Some 500,000 soft polyethylene squeeze bottles a year need this part to close the neck and carry a twist-on dispensing tip on the same axis. Measured down from the neck's lip, a bead may begin at 9.17 mm and the shoulder at 13.69; the right-hand neck thread is 19.48 to 19.89 mm across, root 17.1 to 17.5, pitch 3.175, and the bore is uncontrolled. The tip's hub needs a 6% male cone, 3.925 to 3.990 mm at its end, 7.5 long and standing 2.1 clear, and its two 7.78 mm lugs need a surrounding two-start thread, lead 5, crests 6.8 to 7.2, root 7.9 to 8.1. It must bear 1.36 N m of closing torque, a 35 N pull on the hub, and 0.5 bar of water, ethanol or dilute bleach at 5 to 50 °C.

With the neck's bore uncontrolled, the seal has to press on the lip. A leaning claw does this 13.0 mm above the mouth, 0.69 mm before the shortest neck's shoulder could touch the rim. PP resists the liquids and lets the claw's 0.2 mm undercut strip off its core.

Injection moulding forms both joints in one piece. The thread ridges stand inward from plain bores of 20.1 and 8.4 mm. The second is over the 8.1 mm allowed, because the planned moulder limits pitch to 0.3 of diameter; it still clears the lugs by 0.31 mm a side.

The cone is 3.96 mm at its end, mid-band, and stands 2.2 mm past the collar. Skirt and deck are both about 1.5 mm thick, so they fill and cool alike. Seventy-two ribs give fingers a grip and hold the cap in the cavity while the upper core unscrews; 20 notches under the rim hold it for the lower one.

CAD program (build123d, mm):

```python
"""Cap, mouth down at z = 0; the neck's lip meets the claw at z = 13.0."""

from math import radians, tan
from build123d import *

SKIRT_D = 23.1  # at the mouth, under the ribs
SKIRT_H = 15.6
SKIRT_DRAFT = 0.5
SHOULDER_R = 0.7
BAND_D = 23.8
BAND_H = 1.0
BAND_R = 0.15
DRAFT = 1.0  # band and step
NOTCH_COUNT = 20
NOTCH_W = 1.2
NOTCH_H = 0.5
NOTCH_LAND = 0.5  # left outside them, so that the rim's edge is unbroken
NOTCH_DRAFT = 5
RIB_COUNT = 72
RIB_R = 0.3  # at its foot
RIB_DRAFT = 0.5
RIB_L = 13.6
RIB_FADE = 1.5  # length over which a rib narrows to its tip
RIB_TIP_R = 0.1
NECK_THREAD_D = 20.1
NECK_THREAD_Z = 4.5  # clears a bead on the neck, which may begin 9.17 under its top
MOUTH_D = 20.3
MOUTH_CHAMFER = 0.6
DECK_T = 1.5  # no thicker than the ribbed skirt that feeds it
CEILING_R = 0.9
CLAW_D = 15.8  # at its tip
CLAW_H = 1.1
CLAW_LEAN = 0.8  # its undercut, under 0.25 a side, strips off the core
CLAW_ROOT_W = 0.9
CLAW_TIP_W = 0.6  # 0.5 thick square to its flanks, so that it fills and strips whole
CLAW_TIP_R = 0.2
CLAW_ROOT_R = 0.4
COLLAR_BASE_D = 11.6
COLLAR_TOP_D = 10.3
COLLAR_H = 7.2
COLLAR_FOOT_R = 0.8
COLLAR_RIM_R = 0.3
STEP_D = 9.2
STEP_H = 0.2
LEAD_IN_R = 0.15
LOCK_THREAD_D = 8.4  # the collar's bore and the thread's root, wider than the standard's 7.9 to 8.1; it only clears the hub's lugs
WELL_R = 0.4
TIP_D = 3.96  # middle of the band of 3.925 to 3.990
TIP_R = 0.4
TIP_PROUD = 2.2
LUER_TAPER = 0.06
BORE_D = 2.6
BORE_INLET_D = 2.8
INLET_R = 0.6
CEILING_Z = SKIRT_H - DECK_T
COLLAR_Z = SKIRT_H + COLLAR_H
LOCK_THREAD_Z = COLLAR_Z - STEP_H  # the ridges, 0.3 wide at the crest, run out flush with the step's floor and are whole 3.2 under the tip
TIP_Z = COLLAR_Z + TIP_PROUD
UP = (Align.CENTER, Align.CENTER, Align.MIN)


def rings(part, z):
    """The circular edges at height z, from the axis outward."""
    return part.edges().filter_by(GeomType.CIRCLE).filter_by_position(Axis.Z, z - 0.01, z + 0.01).sort_by(SortBy.RADIUS)


def grip_rib():
    """A round rib along z that fades to a tip."""
    straight = RIB_L - RIB_FADE
    with BuildPart() as rib:
        with BuildSketch(Plane.XZ):
            with BuildLine():
                side = Polyline((0, RIB_L), (0, 0), (RIB_R, 0), (RIB_R - straight * tan(radians(RIB_DRAFT)), straight))
                fade = TangentArc(side @ 1, (RIB_TIP_R, RIB_L - RIB_TIP_R), tangent=side % 1)
                TangentArc(fade @ 1, side @ 0, tangent=fade % 1)
            make_face()
        revolve(axis=Axis.Z)
    return rib.part


rib_z = BAND_H / 2
rib = Pos(Z=rib_z) * Rot(0, -SKIRT_DRAFT, 180) * grip_rib()
with BuildPart() as cap:
    # Skirt and rim band
    with BuildSketch():
        Circle(SKIRT_D / 2)
    extrude(amount=SKIRT_H, taper=SKIRT_DRAFT)
    with BuildSketch():
        Circle(BAND_D / 2)
    extrude(amount=BAND_H, taper=DRAFT)
    fillet(rings(cap, SKIRT_H)[-1], SHOULDER_R)
    fillet(rings(cap, BAND_H), BAND_R)

    # Collar and its well, with a step and a lead-in for the hub
    with Locations((0, 0, SKIRT_H)):
        Cone(COLLAR_BASE_D / 2, COLLAR_TOP_D / 2, COLLAR_H, align=UP)
    fillet(rings(cap, SKIRT_H)[0], COLLAR_FOOT_R)
    fillet(rings(cap, COLLAR_Z)[-1], COLLAR_RIM_R)
    with BuildSketch(Plane.XY.offset(COLLAR_Z)):
        Circle(STEP_D / 2)
    extrude(amount=-STEP_H, taper=DRAFT, mode=Mode.SUBTRACT)
    with Locations((0, 0, LOCK_THREAD_Z)):
        Hole(LOCK_THREAD_D / 2, LOCK_THREAD_Z - SKIRT_H)
    fillet(rings(cap, LOCK_THREAD_Z)[0], LEAD_IN_R)

    # Nozzle
    nozzle_l = TIP_Z - SKIRT_H
    with Locations((0, 0, SKIRT_H)):
        Cone((TIP_D + LUER_TAPER * nozzle_l) / 2, TIP_D / 2, nozzle_l, align=UP)
    fillet(rings(cap, SKIRT_H)[:2], WELL_R)
    fillet(rings(cap, TIP_Z)[-1], TIP_R)

    # Room for the bottle neck, and the bore
    Cylinder(NECK_THREAD_D / 2, CEILING_Z, align=UP, mode=Mode.SUBTRACT)
    Cone(MOUTH_D / 2 + MOUTH_CHAMFER, MOUTH_D / 2, MOUTH_CHAMFER, align=UP, mode=Mode.SUBTRACT)
    with Locations((0, 0, MOUTH_CHAMFER)):
        Cone(MOUTH_D / 2, NECK_THREAD_D / 2, NECK_THREAD_Z - MOUTH_CHAMFER, align=UP, mode=Mode.SUBTRACT)
    with Locations((0, 0, CEILING_Z)):
        Cone(BORE_INLET_D / 2, BORE_D / 2, TIP_Z - CEILING_Z, align=UP, mode=Mode.SUBTRACT)
    fillet(rings(cap, CEILING_Z)[-1], CEILING_R)
    fillet(rings(cap, CEILING_Z)[0], INLET_R)

    # Claw seal
    with BuildSketch(Plane.XZ) as claw:
        with Locations((CLAW_D / 2, CEILING_Z)):
            Polygon((-CLAW_LEAN - CLAW_ROOT_W / 2, 0), (-CLAW_TIP_W / 2, -CLAW_H),
                    (CLAW_TIP_W / 2, -CLAW_H), (-CLAW_LEAN + CLAW_ROOT_W / 2, 0), align=None)
        fillet(claw.vertices().group_by(Axis.Y)[0], CLAW_TIP_R)
    revolve(axis=Axis.Z)
    fillet(rings(cap, CEILING_Z)[1:3], CLAW_ROOT_R)

    # Notches, open to the mouth
    with BuildSketch():
        with PolarLocations(BAND_D / 2 - NOTCH_LAND, NOTCH_COUNT, start_angle=180 / NOTCH_COUNT):
            Rectangle((BAND_D - NECK_THREAD_D) / 2 - NOTCH_LAND, NOTCH_W, align=(Align.MAX, Align.CENTER))
    extrude(amount=NOTCH_H, taper=NOTCH_DRAFT, mode=Mode.SUBTRACT)

    # Grip ribs, half sunk in the skirt
    with PolarLocations(SKIRT_D / 2 - rib_z * tan(radians(SKIRT_DRAFT)), RIB_COUNT):
        add(rib)

result = cap.part
```
